On a rescue robot's driven track hub, a smaller chain wheel must stand inboard of the track's own sprocket. This part holds it there. Measure inward from the track sprocket's inboard face.

- The hub's pilot, 53.95 mm in diameter, stands 2.5 mm out of that face.
- The drive wheel is 5 mm thick with a 54 mm bore, and its middle lies at 11.5 mm.
- Both wheels have three 5.5 mm holes on a 37 mm radius. M5 threads follow in the hub behind them.
- A separate shaft with 31 mm spacers passes through the middle and must not be touched.
- The drive chain's plates come within 50.5 mm of the axis.
- Peak torque: 38 N m.
- Four a year.

All the features are round and share one axis, so this is a turned ring in 6061, with three drilled holes.

The flange is 86 mm across and 9 mm thick, which fills the space between the two wheels and stays 7.5 mm inside the chain's plates. From it a 53.95 mm pilot, 5 mm long, centres the drive wheel over its full thickness.

The other face has a 54 mm recess, 3 mm deep. It fits over the hub's pilot, which centres the carrier, and leaves 0.5 mm at the bottom. The flange therefore seats on the sprocket and not on the hub's nose.

The same three screws clamp drive wheel, carrier and track sprocket to the hub. At 37 mm radius, 38 N m is only 342 N a screw. A 44 mm bore leaves 6.5 mm round the spacers.

The model, in FreeCAD:

```python
"""Sprocket carrier."""

import math

import FreeCAD as App
import Part
from FreeCAD import Vector

MAIN_Y = 95.5
SPROCKET_T = 6
PILOT_D = 54
SPROCKET_BOLT_R = 37
FLANGE_D = 86
PILOT_PLAY = 0.05
HUB_Y = 90
DRIVE_T = 5
TRACK_CHAIN_Y = 81
CLEARANCE = {3: 3.4, 4: 4.5, 5: 5.5, 6: 6.6, 8: 9}


def polar(r, angle):
    return Vector(r * math.cos(math.radians(angle)), r * math.sin(math.radians(angle)), 0)


def circle_of(r, count, start=0):
    return [polar(r, start + 360 * k / count) for k in range(count)]


def half_section(corners):
    """The (r, z) outline of a turned piece; a third number chamfers that corner."""
    points = []
    for before, corner, after in zip(corners[-1:] + corners[:-1], corners, corners[1:] + corners[:1]):
        here = Vector(corner[0], 0, corner[1])
        if len(corner) > 2:
            for next_to in (before, after):
                direction = (Vector(next_to[0], 0, next_to[1]) - here).normalize()
                points.append(here + direction * corner[2])
        else:
            points.append(here)
    return Part.Face(Part.makePolygon(points + points[:1]))


def make_sprocket_carrier():
    """Holds the drive sprocket off a driven hub.

    Z = 0 is the drive sprocket's inboard face, 14 mm inward of the track sprocket's; +Z runs outward, to the track sprocket.
    MAIN_Y, HUB_Y and TRACK_CHAIN_Y are distances from the robot's middle plane.
    """
    length, pilot = MAIN_Y - SPROCKET_T / 2 - TRACK_CHAIN_Y + DRIVE_T / 2, (PILOT_D - PILOT_PLAY) / 2
    floor = length - (MAIN_Y - SPROCKET_T / 2 - HUB_Y) - 0.5
    profile = half_section([(22, 0), (pilot, 0, 0.5), (pilot, DRIVE_T), (FLANGE_D / 2, DRIVE_T, 0.5), (FLANGE_D / 2, length, 0.5),
                            (PILOT_D / 2, length, 0.5), (PILOT_D / 2, floor), (22, floor)])
    carrier = profile.revolve(Vector(0, 0, 0), Vector(0, 0, 1), 360)
    holes = [Part.makeCylinder(CLEARANCE[5] / 2, length + 2, p - Vector(0, 0, 1))
             for p in circle_of(SPROCKET_BOLT_R, 3)]
    return carrier.cut(holes)


result = make_sprocket_carrier()
Part.show(result)
```
